Chassis for a tethered four-wheel microrobot of 0.64 g, used dry on a bench; ten a year. Sizes in mm: x forward, y left, z up, from the floor midway between the axles.
- Axles, 0.62: x ±3.35, z 2.1. The front one is 0.82 in the left wall; the rear ones are separate, and the left one has a 1.1 head inside the wall, at y 1.42 to 1.57. Hubs start at y ±2.83.
- Reducer, diameter 2.0, along x at z 2.1, from x −4.35 to 1.55. A 2.65 sleeve on it must stop at x −2.9.
- Left gears, from y 2.43 outward: tip diameter 2.0 on both axles; 3.6 at x 0.95, z 2.14 and at x 0, z 5.2, on pins with 0.48 × 0.7 spigots; 2.6 at x −2.16, z 3.58.
- The last one's 0.62 shaft crosses to a 2.6 gear at y −1.33 to −1.73, driving a 2.0 pinion at y −1.42 to −1.82.
- Bevel gear's back: y 1.53.

Tooth force 0.33 N. Stay below z 8.5.

The forces are tiny, but many axes must agree, so one piece should hold them all. I print it in resin, standing on its rear face. Printed bores come out small, so bores, gear case and thrust faces are cut to size afterwards.

Two walls, 1.15 mm thick, are joined by a keel and by a saddle whose 2.02 mm seat takes the reducer. A tunnel behind the saddle lets glue reach it. A 2.75 mm cradle ends at x −2.9 and stops the sleeve.

The left wall has a gear case 0.3 mm deep, which leaves at least 0.8 mm for the bearings. Its hood rises to z 7.3, because the upper gear reaches 7.0. The right wall is milled to y −1.85 as a bay for pinion and gear. A bracket on the saddle carries the right end of the cross shaft.

Journals run in 0.65 mm bores, and the front axle's thick part in 0.85. The towers, notch and shallow seam complete the walls.

CAD program (build123d, mm):

```python
"""Body."""

import math
from build123d import *

WHEELBASE = 6.7
TYRE_D = 4.2
AXLE_Z = TYRE_D / 2
FRONT_X, REAR_X = WHEELBASE / 2, -WHEELBASE / 2
END_PLAY = 0.03  # each side
PILOT_PLAY = 0.02  # in the reducer's glued seat
LEAD_IN = 0.05
WALL_IN, WALL_OUT = 1.55, 2.7
WALL_T = WALL_OUT - WALL_IN
WALL_EDGE_R, CASE_EDGE_R = 0.25, 0.15  # right wall, left wall
BODY_REAR, BODY_FRONT, BODY_BOTTOM, BODY_TOP = -4.35, 4.6, 0.85, 7.0
RAIL_TOP, CORNER_R = 3.4, 0.35
SEAM_X, SEAM_W, SEAM_DEPTH = -1.7, 1.2, 0.12
NOTCH_W, NOTCH_DEPTH = 0.5, 0.6
ARCH_W, ARCH_TOP, ARCH_DEPTH = 0.9, 4.0, 0.6
LUG_R, LUG_Z, LUG_HOLE, LUG_RING_D, LUG_RING_DEPTH = 1.6, 5.2, 0.5, 1.3, 0.1
HOOD_TOP, HOOD_R, HOOD_END, HOOD_FOOT, HOOD_LEAN = 7.3, 1.0, 0.6, 1.8, 12  # the left lug, which covers the top of its gear
HOOD_HEEL = 6.6  # where the hood ends over the notch
SADDLE_REAR, SADDLE_FRONT, SADDLE_TOP = SEAM_X + ARCH_W / 2, 1.1, 3.6
KEEL_BOTTOM, KEEL_TOP, CRADLE_D, CRADLE_FRONT = 0.35, 1.0, 2.75, -2.9
TUNNEL_TOP = 2.9
CASE_Y, CASE_GAP = 2.4, 0.08  # floor of the gear case in the left wall, and the room round the teeth
BAY_Y, BAY_GAP = 1.85, 0.15  # room in the right wall for pinion and bridge gear
STUB_FACE, STUB_FACE_FRONT = 1.6, -2.7  # the head of the left rear axle runs here
BRACKET_OUT, BRACKET_IN, BOSS_D = 1.3, 0.7, 1.3  # the bridge's right-hand bearing stands on the saddle
SPUR_MODULE = 0.2
IDLER_TEETH = 16
SPUR_TEETH = 8
BRIDGE_TEETH = 11
SPUR_W = 0.35
THRUST_BOSS_T = 0.05
SPUR_LENGTH = THRUST_BOSS_T + SPUR_W
SPUR_Y = CASE_Y + END_PLAY
PIN_SOCKET = 0.8
PIN_BOSS_Y = 1.15
AXLE_BORE, SEAT_BORE = 0.65, 0.85
HUB_Y = SPUR_Y + SPUR_LENGTH
AXLE_BOSS_Y = HUB_Y - END_PLAY  # the right hubs run on bosses of the wall; the left ones lie against their pinions
REDUCER_D = 2.0
REDUCER_SEAT = REDUCER_D + PILOT_PLAY


def polar(radius, angle):
    return radius * math.cos(math.radians(angle)), radius * math.sin(math.radians(angle))


def direction(start, end):
    """The angle of the line from one (x, z) to another."""
    return math.degrees(math.atan2(end[1] - start[1], end[0] - start[0]))


def tip_radius(teeth):
    return SPUR_MODULE * (teeth + 2) / 2


def link_axis(axle, teeth):
    """Where a gear of so many teeth meshes with both an axle's pinion and the upper idler."""
    near, far, span = SPUR_MODULE * (teeth + SPUR_TEETH) / 2, SPUR_MODULE * (teeth + IDLER_TEETH) / 2, math.dist(axle, LUG_AXIS)
    x, z = polar(near, direction(axle, LUG_AXIS) + math.degrees(math.acos((near**2 + span**2 - far**2) / (2 * near * span))))
    return axle[0] + x, axle[1] + z


FRONT_AXIS, REAR_AXIS, LUG_AXIS = (FRONT_X, AXLE_Z), (REAR_X, AXLE_Z), (0, LUG_Z)
IDLER_AXIS, BRIDGE_AXIS = link_axis(FRONT_AXIS, IDLER_TEETH), link_axis(REAR_AXIS, BRIDGE_TEETH)
TRAIN = ((FRONT_AXIS, SPUR_TEETH), (IDLER_AXIS, IDLER_TEETH), (LUG_AXIS, IDLER_TEETH), (BRIDGE_AXIS, BRIDGE_TEETH), (REAR_AXIS, SPUR_TEETH))


def across(axis, y, facing):
    """The mouth of a cross hole."""
    return Plane((axis[0], y, axis[1]), z_dir=(0, facing, 0))


def rail_and_tower(lug_foot, lug_top):
    """The outline that both walls share, from the foot of the lug round to its rear corner."""
    notch_rear, notch_front, notch_floor = SEAM_X - NOTCH_W / 2, SEAM_X + NOTCH_W / 2, BODY_TOP - NOTCH_DEPTH
    return [
        (lug_foot, RAIL_TOP), (BODY_FRONT, RAIL_TOP), (BODY_FRONT, BODY_BOTTOM), (BODY_REAR, BODY_BOTTOM), (BODY_REAR, BODY_TOP),
        (notch_rear, BODY_TOP), (notch_rear, notch_floor), (notch_front, notch_floor), (notch_front, lug_top),
    ]


def outer_corners(wall):
    """The front corners of the rail, and the top corners of tower and lug."""
    return [v for v in wall.vertices() if v.X > FRONT_X or v.X < -LUG_HOLE and v.Y > BODY_TOP - NOTCH_DEPTH / 2]


lug_middle = BODY_TOP - LUG_R
lug_foot = (SADDLE_FRONT, lug_middle - math.sqrt(LUG_R**2 - SADDLE_FRONT**2))
hood_corner = (HOOD_FOOT - (HOOD_TOP - RAIL_TOP) * math.tan(math.radians(HOOD_LEAN)), HOOD_TOP)
bay_r = tip_radius(BRIDGE_TEETH) + BAY_GAP
with BuildPart() as body:
    # Right wall: tower, notch, round lug and rail.
    with BuildSketch(Plane.XZ.offset(WALL_IN)) as wall:
        with BuildLine():
            Polyline(lug_foot, *rail_and_tower(SADDLE_FRONT, BODY_TOP), (0, BODY_TOP))
            ThreePointArc((0, BODY_TOP), (LUG_R, lug_middle), lug_foot)
        make_face()
        fillet(outer_corners(wall), CORNER_R)
    extrude(amount=WALL_T)
    fillet(body.faces().sort_by(Axis.Y)[0].edges().filter_by(lambda e: e.center().Z > BODY_BOTTOM + CORNER_R / 2), WALL_EDGE_R)
    # Seam: a shallow wave between tower and lug.
    with BuildSketch(Plane((SEAM_X, -WALL_OUT, 0))):
        with BuildLine():
            Spline((-SEAM_W / 2, 0), (0, SEAM_DEPTH), (SEAM_W / 2, 0), tangents=((1, 0), (1, 0)))
            Polyline((SEAM_W / 2, 0), (0, -SEAM_W), (-SEAM_W / 2, 0))
        make_face()
    extrude(amount=BODY_TOP, mode=Mode.SUBTRACT)
    # Thrust bosses of the right hubs.
    with BuildSketch(Plane.XZ.offset(WALL_OUT)):
        with Locations(FRONT_AXIS, REAR_AXIS):
            Circle(BOSS_D / 2)
    extrude(amount=AXLE_BOSS_Y - WALL_OUT)
    # Left wall, whose lug is the hood of the upper idler.
    with BuildSketch(Plane.XZ.offset(-WALL_OUT)) as wall:
        with BuildLine():
            Polyline(*rail_and_tower(HOOD_FOOT, HOOD_TOP), hood_corner, close=True)
        make_face()
        fillet(outer_corners(wall), CORNER_R)
        fillet(wall.vertices().sort_by_distance(hood_corner)[0], HOOD_R)
    extrude(amount=WALL_T)
    fillet(body.faces().sort_by(Axis.Y)[-1].edges().filter_by(lambda e: e.center().Z > BODY_BOTTOM + CORNER_R / 2), CASE_EDGE_R)
    # Gear case: open below, and at the front of the lug, where the teeth stand out.
    with BuildSketch(Plane.XZ.offset(-CASE_Y)):
        Rectangle(2 * WHEELBASE, AXLE_Z + tip_radius(SPUR_TEETH) + CASE_GAP, align=(Align.CENTER, Align.MIN))
        Polygon(*[axis for axis, _ in TRAIN[1:]], align=None)
        for axis, teeth in TRAIN[1:-1]:
            with Locations(axis):
                Circle(tip_radius(teeth) + CASE_GAP)
        with Locations((HOOD_END, 0)):
            Rectangle(HOOD_FOOT - HOOD_END, HOOD_TOP, align=(Align.MIN, Align.MIN))
        with Locations((SEAM_X - NOTCH_W / 2, 0)):
            Rectangle(2 * NOTCH_W, HOOD_HEEL, align=(Align.MIN, Align.MIN))
    extrude(amount=-WALL_T, mode=Mode.SUBTRACT)
    # Keel and saddle.
    with BuildSketch(Plane.YZ.offset(BODY_REAR)):
        with Locations((0, KEEL_BOTTOM)):
            keel = Rectangle(2 * CASE_Y, KEEL_TOP - KEEL_BOTTOM, align=(Align.CENTER, Align.MIN))
        fillet(keel.vertices().group_by(Axis.Y)[0], CORNER_R)
    extrude(amount=SADDLE_FRONT - BODY_REAR)
    with Locations((SADDLE_REAR, 0, KEEL_TOP)):
        Box(SADDLE_FRONT - SADDLE_REAR, 2 * WALL_IN, SADDLE_TOP - KEEL_TOP, align=(Align.MIN, Align.CENTER, Align.MIN))
    # Arch under the seam, and the tunnel behind it through which the reducer is glued.
    with BuildSketch(Plane.XZ.offset(WALL_OUT)):
        with Locations((SEAM_X, 0)):
            SlotOverall(2 * ARCH_TOP, ARCH_W, rotation=90)
    extrude(amount=-ARCH_DEPTH, mode=Mode.SUBTRACT)
    with Locations((SEAM_X, WALL_IN, 0)):
        Box(ARCH_W, WALL_IN + WALL_OUT, TUNNEL_TOP, align=(Align.CENTER, Align.MAX, Align.MIN), mode=Mode.SUBTRACT)
    # Bracket of the bridge, and a boss behind the lower idler's pin.
    with BuildSketch(Plane.XZ.offset(BRACKET_IN)):
        SlotCenterPoint((BRIDGE_AXIS[0] / 2, BRIDGE_AXIS[1]), BRIDGE_AXIS, BOSS_D)
    extrude(amount=BRACKET_OUT - BRACKET_IN)
    with BuildSketch(Plane.XZ.offset(-WALL_IN)):
        with Locations(IDLER_AXIS):
            Circle(BOSS_D / 2)
    extrude(amount=WALL_IN - PIN_BOSS_Y)
    # Bay in the right wall for pinion and bridge gear, thrust faces of the rear axles, and the cradle of the reducer's sleeve.
    with BuildSketch(Plane.XZ.offset(BRACKET_OUT)):
        with Locations(BRIDGE_AXIS):
            Circle(bay_r)
        with Locations((BODY_REAR, KEEL_TOP)):
            Rectangle(SEAM_X - BODY_REAR, BRIDGE_AXIS[1] + bay_r - KEEL_TOP, align=(Align.MIN, Align.MIN))
    extrude(amount=BAY_Y - BRACKET_OUT, mode=Mode.SUBTRACT)
    with Locations((BODY_REAR, 0, KEEL_TOP)):
        Box(STUB_FACE_FRONT - BODY_REAR, STUB_FACE, TUNNEL_TOP - KEEL_TOP, align=Align.MIN, mode=Mode.SUBTRACT)
    with Locations(Plane((BODY_REAR, 0, AXLE_Z), z_dir=(-1, 0, 0))):
        Hole(CRADLE_D / 2, CRADLE_FRONT - BODY_REAR)
    # Seat of the reducer, and the bores of axles and bridge.
    with Locations(Plane((SADDLE_REAR, 0, AXLE_Z), z_dir=(-1, 0, 0))):
        CounterSinkHole(REDUCER_SEAT / 2, REDUCER_SEAT / 2 + 2 * LEAD_IN, SADDLE_FRONT - SADDLE_REAR, 90)
    for axis, y, bore, depth in (
        (FRONT_AXIS, -AXLE_BOSS_Y, AXLE_BORE, AXLE_BOSS_Y - WALL_IN), (REAR_AXIS, -AXLE_BOSS_Y, AXLE_BORE, AXLE_BOSS_Y - WALL_IN),
        (FRONT_AXIS, CASE_Y, SEAT_BORE, CASE_Y - WALL_IN), (REAR_AXIS, CASE_Y, AXLE_BORE, CASE_Y - WALL_IN),
        (BRIDGE_AXIS, CASE_Y, AXLE_BORE, CASE_Y + BRACKET_OUT), (IDLER_AXIS, CASE_Y, LUG_HOLE, PIN_SOCKET), (LUG_AXIS, CASE_Y, LUG_HOLE, PIN_SOCKET),
    ):
        with Locations(across(axis, y, math.copysign(1, y))):
            CounterSinkHole(bore / 2, bore / 2 + LEAD_IN, depth, 90)
    # Cross hole of the lugs, with a shallow ring round its mouths. It carries the upper idler's pin, which is pushed out through the right lug.
    for y, facing in ((-WALL_OUT, -1), (-WALL_IN, 1), (WALL_IN, -1)):
        with Locations(across(LUG_AXIS, y, facing)):
            CounterBoreHole(LUG_HOLE / 2, LUG_RING_D / 2, LUG_RING_DEPTH, WALL_T)

result = body.part
```
